- Carries one lead of a photodiode out to the side of a robot's head, as conductor and as support. Two bars hold each eye.
- Datum: the eye board's centreline and its lower face.
- The board is 1.6 mm thick. The bar enters a plated hole of 1.0 mm from below, 1.6 mm from the centreline.
- The next bar lies 2.0 mm away, and they must not touch.
- The head's brass cheeks come down to 0.5 mm above the board's lower face, from 4.2 to 5 mm off the centreline. Stay clear of them.
- The eye sits 16.9 mm from the centreline; its lead needs 2.5 mm of overlap. The body of a front eye stands 3.6 to 8.2 mm ahead of the nearer of its two bars.
- A careless finger puts 1 N on an eye: no set.
- 80 a year.

The bar has to conduct, take solder and stay straight, so I use tinned brass wire, half-hard. It is 0.8 mm thick: an easy fit in the 1.0 mm hole, with 1.2 mm of air to the next bar.

It is a simple L. The short leg goes up through the board and shows 0.4 mm above it for the solder. The long leg runs outward with its centre 1.0 mm below the board, so its top passes 1.1 mm under the brass cheek and needs no sleeve. It ends 15.2 mm from the centreline, which leaves the eye's lead room to lie along the last 2.5 mm and then turn into the eye.

A finger's 1 N is shared by two bars, but not evenly: a front eye stands ahead of both and leans mostly on the nearer. So I let one bar take it all: 1 N x 15.3 mm / 0.050 mm³ = 306 MPa in bending and 1 N x 8.2 mm / 0.10 mm³ = 82 MPa in twist, together √(306² + 3 x 82²) = 337 MPa. Soft brass would stay bent at that; half-hard wire, which yields at about 360 MPa, springs back.

One bend of 1.2 mm centreline radius on the wire bender makes it, and the same bar serves left and right.

The part in CadQuery (millimetres):

```python
"""Eye bar. x runs out from the board's centreline; z = 0 is the long leg's centre, 1.0 mm below the board's lower face."""

import cadquery as cq

EYE_BAR_D = 0.8
EYE_BAR_OUT = 15.2
EYE_BAR_IN = 1.6
EYE_BAR_BEND = 1.2
EYE_BAR_RISE = 1.0
EYE_BAR_TAIL = 0.4
EYE_BOARD_T = 1.6

top = EYE_BAR_RISE + EYE_BOARD_T + EYE_BAR_TAIL

centre = (
    cq.Workplane("XZ")
    .moveTo(EYE_BAR_IN, top)
    .lineTo(EYE_BAR_IN, EYE_BAR_BEND)
    .tangentArcPoint((EYE_BAR_IN + EYE_BAR_BEND, 0), relative=False)
    .lineTo(EYE_BAR_OUT, 0)
)

result = (
    cq.Workplane("XY", origin=(EYE_BAR_IN, 0, top))
    .circle(EYE_BAR_D / 2)
    .sweep(centre)
)
```
